Please design the beam of a belt-driven linear axis, 200 a year. One modest tool for it is affordable. Datum: drive end, front face (y = 0, rearwards), rail centre (z = 0). The end plate sits at 650.

- Front: rail 15 wide, nine M4 at 60 pitch, the first 85 from the drive end. Stops on M6 nuts at z ±15.
- Rear: frame screws on M6 nuts at z ±15.
- Below, z = -37: drive head on M6 at 16, 38 and 60, y 25. It has 5 mm dowels, 4 proud, at (16, y 5) and (60, y 45).
- Belt 16 wide at y 25, runs at z 33 and -7. A clamp 36 wide travels with the upper run, from z 25.9 up.
- Return pulley 44 x 19.4, centre 575 along, z 13. Its fork, 26.4 wide, slides in from the end between z -12.7 and 22.2, with a guard 16 wide on top up to z 36.5, and is locked from the front by an M5 set screw at 610, z 0.
- End plate: M4 at y 6.5 and 43.5, z 0 and -29.

Belt pull reaches 1,300 N. Keep it light.

Slots, belt ways and fork guide all run lengthwise, so one die in 6063-T6 makes them together. A solid bar of 50 x 74 would weigh 6.5 kg.

The section has an open channel 38 wide on top, which leaves the clamp 1 each side. Below it, a closed chamber 27 wide guides the fork and passes the lower run. The wall between chamber and rail seat is 10.5 thick, enough for the M4 threads. A hollow round the bottom slot saves mass. The five slots are 10.4 wide inside, so an M6 nut can't turn, with a neck of 6.2.

Milling adds what must be accurate or local:
- a rail seat 15.05 wide and 1 deep, which sets the rail straight;
- an opening 22 wide from the return end, so that the pulley can slide in with its fork, 1.3 clear each side;
- two short slots for the drive head's dowels. They line the head up sideways, and the beam's end face sets it lengthwise.

The end is tapped M4, 11 deep.

CAD program (build123d, mm):

```python
"""Beam. Its drive end is at x = 0, and lengths from there run towards -x."""

import math
from build123d import *

PITCH = {2: 0.4, 3: 0.5, 4: 0.7, 5: 0.8, 6: 1.0}
LEAD = 0.5  # lead-in of the dowel slots
POINT = 118
LEFT = (-1, 0, 0)
FRONT = (0, -1, 0)
SIDES = (-1, 1)
BEAM_L, BEAM_D, BEAM_H, BEAM_R = 650, 50, 74, 1
BELT_Y = BEAM_D / 2
SLOT_Z, SLOT_NECK = 15, 6.2
SLOT_LIP, SLOT_W, SLOT_DEPTH = 2, 10.4, 9.5  # keeps ISO 4032 M6 nuts and nuts of 10 x 6 flat bar from turning
CHANNEL_WALL, CHANNEL_FLOOR = 6, 25
STRIP_GROOVE_Z, STRIP_GROOVE_W, STRIP_GROOVE_DEPTH = 33, 2, 1.5
WEB, BOTTOM_WALL, DIE_R = 2.5, 4, 0.5
CHAMBER_W, CHAMBER_FLOOR, CHAMBER_ROOF = 27, -13, CHANNEL_FLOOR - WEB  # the lower belt run's chamber
WINDOW_L, WINDOW_W, WINDOW_WALL, WINDOW_R = 139, 22, 3, 6  # opening for the return pulley
END_HOLE_IN, END_HOLE_LOW, END_THREAD = 6.5, -29, 11
END_HOLES = [(y, z) for y in (END_HOLE_IN, BEAM_D - END_HOLE_IN) for z in (0, END_HOLE_LOW)]
RAIL_W = 15
RAIL_PITCH = 60
RAIL_SCREWS = 9
SEAT_W, SEAT_DEPTH, SEAT_FIRST = RAIL_W + 0.05, 1, 25
SEAT_HOLES = [(-SEAT_FIRST - k * RAIL_PITCH, SEAT_DEPTH, 0) for k in range(RAIL_SCREWS + 2)]  # the rail's nine, and a spare one beyond each end of the rail
FOOT_PINS, FOOT_PIN_D, FOOT_PIN_L, FOOT_PIN_IN = [(16, 5), (60, 45)], 5, 12, 8
BEAM_PIN_HOLE, BEAM_PIN_SLOT = FOOT_PIN_L - FOOT_PIN_IN + 0.5, 6  # the dowels sit in slots and only line the head up; the beam's end stops it
LOCK_AT = 40


def drilled(size, thread):
    """Depth of the core hole under a blind thread."""
    return thread + 3 * PITCH[size]


def outline(corners):
    """A sketch through corners (u, v) or (u, v, radius)."""
    with BuildSketch() as sketch:
        Polygon(*[corner[:2] for corner in corners], align=None)
        for u, v, radius in [corner for corner in corners if len(corner) == 3]:
            fillet(sketch.vertices().sort_by_distance((u, v, 0))[0], radius)
    return sketch.sketch


def facing(points, normal):
    """Places on a face that looks along normal."""
    return Locations(*[Plane(point, z_dir=normal).location for point in points])


def blind(diameter, depth):
    """A drilled hole that ends in the drill's point."""
    Hole(diameter / 2, depth)
    with Locations(Location((0, 0, -depth), (180, 0, 0))):
        Cone(diameter / 2, 0, diameter / 2 / math.tan(math.radians(POINT / 2)), align=(Align.CENTER, Align.CENTER, Align.MIN), mode=Mode.SUBTRACT)


def tapped(size, thread):
    blind(size - PITCH[size], drilled(size, thread))
    Hole(size / 2, thread)


def bore(diameter, depth):
    Cylinder(diameter / 2, depth, align=(Align.CENTER, Align.CENTER, Align.MAX), mode=Mode.SUBTRACT)


def block(x, y, z, mode=Mode.ADD):
    """A box between two values on each axis."""
    with Locations((min(x), min(y), min(z))):
        Box(abs(x[1] - x[0]), abs(y[1] - y[0]), abs(z[1] - z[0]), align=Align.MIN, mode=mode)


def span(size):
    return -size / 2, size / 2


def beam_section():
    """The extrusion's section in (y, z)."""
    neck, wide, side, low = SLOT_NECK / 2, SLOT_W / 2, CHAMBER_W / 2, -BEAM_H / 2
    half_slot = [(neck, -1), (neck, SLOT_LIP, DIE_R), (wide, SLOT_LIP, DIE_R), (wide, SLOT_DEPTH, DIE_R)]
    slot = outline(half_slot + [(-u, *rest) for u, *rest in reversed(half_slot)])
    half_cellar = [(wide + WEB, low + SLOT_DEPTH + WEB, DIE_R), (wide + WEB, low + BOTTOM_WALL, DIE_R), (side, low + BOTTOM_WALL, DIE_R), (side, CHAMBER_FLOOR - WEB, DIE_R)]
    cellar = outline(half_cellar + [(-u, *rest) for u, *rest in reversed(half_cellar)])
    with BuildSketch() as section:
        RectangleRounded(BEAM_D, BEAM_H, BEAM_R, align=(Align.MIN, Align.CENTER))
        with Locations(*[Location((y, k * SLOT_Z), turn) for y, turn in ((0, -90), (BEAM_D, 90)) for k in SIDES], Location((BELT_Y, low))):
            add(slot, mode=Mode.SUBTRACT)
        with Locations((BELT_Y, CHANNEL_FLOOR)):
            RectangleRounded(BEAM_D - 2 * CHANNEL_WALL, BEAM_H, DIE_R, align=(Align.CENTER, Align.MIN), mode=Mode.SUBTRACT)
        with Locations((BELT_Y, STRIP_GROOVE_Z)):
            RectangleRounded(BEAM_D - 2 * (CHANNEL_WALL - STRIP_GROOVE_DEPTH), STRIP_GROOVE_W, DIE_R, mode=Mode.SUBTRACT)
        with Locations((BELT_Y, CHAMBER_FLOOR)):
            RectangleRounded(CHAMBER_W, CHAMBER_ROOF - CHAMBER_FLOOR, DIE_R, align=(Align.CENTER, Align.MIN), mode=Mode.SUBTRACT)
        with Locations((BELT_Y, 0)):
            add(cellar, mode=Mode.SUBTRACT)
    return section.sketch


def window(front, rear):
    """Corners of a pocket that is open at the beam's return end."""
    out, end = -BEAM_L - 3 * WINDOW_R, WINDOW_L - BEAM_L
    return [(out, front), (end, front, WINDOW_R), (end, rear, WINDOW_R), (out, rear)]


UPPER_WINDOW = window(WINDOW_WALL, BELT_Y)
LOWER_WINDOW = window(BELT_Y - WINDOW_W / 2, BELT_Y + WINDOW_W / 2)
BEAM_PINS = [(-x, y, -BEAM_H / 2) for x, y in FOOT_PINS]
LOCK_HOLE = (LOCK_AT - BEAM_L, SEAT_DEPTH, 0)
FRONT_WALL = BELT_Y - CHAMBER_W / 2 - SEAT_DEPTH

with BuildPart() as beam:
    with BuildSketch(Plane.YZ):
        add(beam_section())
    extrude(amount=-BEAM_L)
    block((-BEAM_L, 0), (0, SEAT_DEPTH), span(SEAT_W), Mode.SUBTRACT)
    for corners, floor in ((UPPER_WINDOW, CHANNEL_FLOOR), (LOWER_WINDOW, CHAMBER_ROOF)):
        with BuildSketch(Plane.XY.offset(floor)):
            add(outline(corners))
        extrude(amount=BEAM_H / 2, mode=Mode.SUBTRACT)
    with facing(SEAT_HOLES, FRONT):
        bore(4, FRONT_WALL)
    with facing([LOCK_HOLE], FRONT):
        bore(5, FRONT_WALL)
    for mouth, depth, taper in ((0, BEAM_PIN_HOLE, 0), (2 * LEAD, LEAD, 45)):
        for point in BEAM_PINS:
            with BuildSketch(Plane(point)):
                SlotOverall(BEAM_PIN_SLOT + mouth, FOOT_PIN_D + mouth)
            extrude(amount=depth, taper=taper, mode=Mode.SUBTRACT)
    with facing([(-BEAM_L, y, z) for y, z in END_HOLES], LEFT):
        tapped(4, END_THREAD)

result = beam.part
```
